- Underside of a robot's gripping hand. It keeps two sliding racks in their channels, and stops them as the fingers open.
- Datum: the wrist's axis, and the hand's underside, which is 64 mm (x) by 84 mm (y).
- Channels: open below, 12.1 mm wide, along y at x = ±18 mm.
- The hand has four M3 threads for this part, right through its 9 mm, at (0, -34), (0, -16), (-27.5, 34) and (27.5, 34).
- A pinion between them, at (0, 23.9), has a 10 mm hub that reaches 4.5 mm below the hand.
- Each rack has a 2 mm pin that stands 1.95 mm below the hand. With the fingers open the pins are at (20, 0) and (-20, 0). Closing moves the first to y = -10 and the second to y = 10 mm. Opening must end at y = 0.
- The drive can push a pin with 39 N. A grip of 10 N, 32 mm below the racks, tips them in their channels.
- Tall plates may come up to 6 mm below the hand.
- Make 200 a year.

This is a lid that also works as a bearing face and an end stop. It has the hand's outline, 64 x 84 mm, so it closes both channels over their whole length and supports the racks when the grip tips them.

Two slots, 3 mm wide, take the racks' pins. Each ends 1 mm past the open position, where the 2 mm pin touches it. At the other end the pin keeps 1 mm of air, so the slot does not limit closing. With 39 N on a pin, the slot's end sees 39 / (2 x 1.95) = 10 MPa.

Plates leave 6 mm below the hand. A thickness of 3 mm contains the pins and, with button heads of 1.65 mm, takes 4.65 mm. A 13 mm hole gives the turning hub 1.5 mm all round.

It is milled from 6061-T6 plate and anodised black. Four M3 screws hold it. A milling cutter can't leave square ends in the slots, so they have round ends of 1.5 mm radius, within the same length. The pins run along the middle of the slots, so they still stop at y = 0.

The part in OpenSCAD (millimetres):

```openscad
// Hand cover. x and y start at the wrist's axis; the hand's underside is at z = HAND_Z, and the cover lies below it.

$fn = 96;

SIDES = [-1, 1];
CLEAR_M3 = 3.4;
SKIN_T = 3;
MODULE = 0.8;
TEETH = 32;
RACK_W = 12;
TOOTH = PI * MODULE;
PINION_R = MODULE * TEETH / 2;
MESH = RACK_W / 2 - MODULE + PINION_R;  // from a rack's middle to its pinion's axis
HUB_D = 10;
HAND_Z = 397;
HAND_W = 60;
HAND_L = 84;
GRIP_PINION_Y = 9.5 * TOOTH;
JAW_TRAVEL = 10;
HAND_BOLTS = [[0, -34], [0, -16], [-27.5, 34], [27.5, 34]];

module rounded(length, width, radius) {
    offset(r = radius)
        square([length - 2 * radius, width - 2 * radius], center = true);
}

module cover() {
    translate([0, 0, HAND_Z - SKIN_T])
        linear_extrude(height = SKIN_T)
            difference() {
                rounded(HAND_W + 4, HAND_L, 3);

                translate([0, GRIP_PINION_Y])
                    circle(d = HUB_D + 3);

                for (p = HAND_BOLTS)
                    translate(p)
                        circle(d = CLEAR_M3);

                for (s = SIDES)  // these stop the jaws as they open; their ends are round, as the cutter leaves them
                    hull()
                        for (y = [0.5, JAW_TRAVEL + 0.5])
                            translate([s * (MESH + 2), -s * y])
                                circle(d = 3);
            }
}

cover();
```
